- Earths a plug-in switch box to its busway duct, before any live contact is made, each time the box is plugged in.
- Datum: the midpoint between two M8 bolts, 20 mm apart and level, on the box's flat, painted steel back. The same bolts hold the earth cable's lug inside.
- The duct's earthed floor is 22 mm below the datum and starts 16 mm behind the back.
- The lowest live bar's underside is 33 mm above that floor, its front edge 45 mm behind the back. Keep 12.7 mm of air to it.
- The box's live contacts reach 82 mm behind the back.
- The box goes straight in; the duct's floor may not be altered.
- Indoors, up to 40 °C. 400 a year.

Live contacts touch the bars when the box still has 82 − 45 = 37 mm to go. The finger's knee, 74 mm behind the back, reaches the duct's floor with 74 − 16 = 58 mm to go, so earth comes first.

The part must conduct and stay springy, hence 2 mm phosphor bronze, laser cut, bent and tinned. A flat plate takes the two bolts through 9 mm holes, and a 40 mm wide finger stands at its end.

On the back's paint, the bolts would join the finger to the cable but not surely to the box. So the box's designer is asked to have a patch 40 mm wide and 25 mm high, centred on the datum, masked on both faces of the back before the box is painted. The plate covers it outside and the lug inside, and the two bolts, which pass through it, draw both onto the bare steel. Until the back is so masked, the box itself is not surely earthed.

Free, the knee hangs about 3 mm below the floor's level. Pressing it up takes at most 3 × 110,000 × 26.7 × 3 / 74³ = 65 N. The root then sees at most 65 × 74 / 26.7 = 180 MPa, which spring-temper phosphor bronze stands without taking a set.

Beyond the knee the tip turns up, 5 mm clear of the floor, and leads the finger in. Pressed home, it still has about 22 mm of air to the lowest bar.

CAD program (FreeCAD, mm):

```python
"""Earth finger. Springs 3 on the duct's floor, 33 below the lowest bar, and meets the duct before the live contacts meet the bars.
The origin is the datum; Y points down and Z away from the box."""

import FreeCAD as App
import Part
from FreeCAD import Vector

PX = Vector(1, 0, 0)
HEIGHT = 446
WALL = 2
MID = HEIGHT / 2
LUG_BOLTS = (-10, 10)
DUCT_INSIDE = 270
EARTH_Z = 110
FINGER_X = (100, 140)


def bent(t, *points, r=None):
    """Section of bent sheet about a middle line in the YZ plane; the inner radius is t unless given."""
    middle = (r or t) + t / 2
    points = [Vector(0, y, z) for y, z in points]
    lefts = [PX.cross(b - a).normalize() for a, b in zip(points, points[1:])]
    edges = []
    starts = []
    ends = []
    for offset in (-t / 2, t / 2):
        start = points[0] + lefts[0] * offset
        starts.append(start)
        for p, a, b in zip(points[1:-1], lefts, lefts[1:]):
            turn = 1 if a.cross(b).x > 0 else -1
            centre = p + (a + b) * (turn * middle / (1 + a.dot(b)))
            reach = offset - turn * middle
            arc_start = centre + a * reach
            arc_middle = centre + (a + b).normalize() * reach
            arc_end = centre + b * reach
            edges.append(Part.LineSegment(start, arc_start).toShape())
            edges.append(Part.Arc(arc_start, arc_middle, arc_end).toShape())
            start = arc_end
        end = points[-1] + lefts[-1] * offset
        ends.append(end)
        edges.append(Part.LineSegment(start, end).toShape())
    edges.append(Part.LineSegment(*starts).toShape())
    edges.append(Part.LineSegment(*ends).toShape())
    return Part.Face(Part.Wire(Part.sortEdges(edges)[0]))


def fold(span, t, *points, r=None):
    """A bent strip that runs over the span along X."""
    section = bent(t, *points, r=r).translated(PX * span[0])
    return section.extrude(PX * (span[1] - span[0]))


def block(xs, ys, zs):
    return Part.makeBox(xs[1] - xs[0], ys[1] - ys[0], zs[1] - zs[0], Vector(xs[0], ys[0], zs[0]))


floor = EARTH_Z - MID + DUCT_INSIDE / 2
plate = block((-22, FINGER_X[1]), (-27, 13), (0, WALL))  # covers the patch to be left bare of paint on the box, 40 x 25 about the datum
finger = fold(FINGER_X, WALL, (0, 1), (floor - 3, 1), (floor + 2, 74), (floor - 6, 94), r=4)
holes = [Part.makeCylinder(9 / 2, WALL + 2, Vector(x, 0, -1)) for x in LUG_BOLTS]

result = plate.fuse(finger).cut(holes).removeSplitter()
Part.show(result)
```
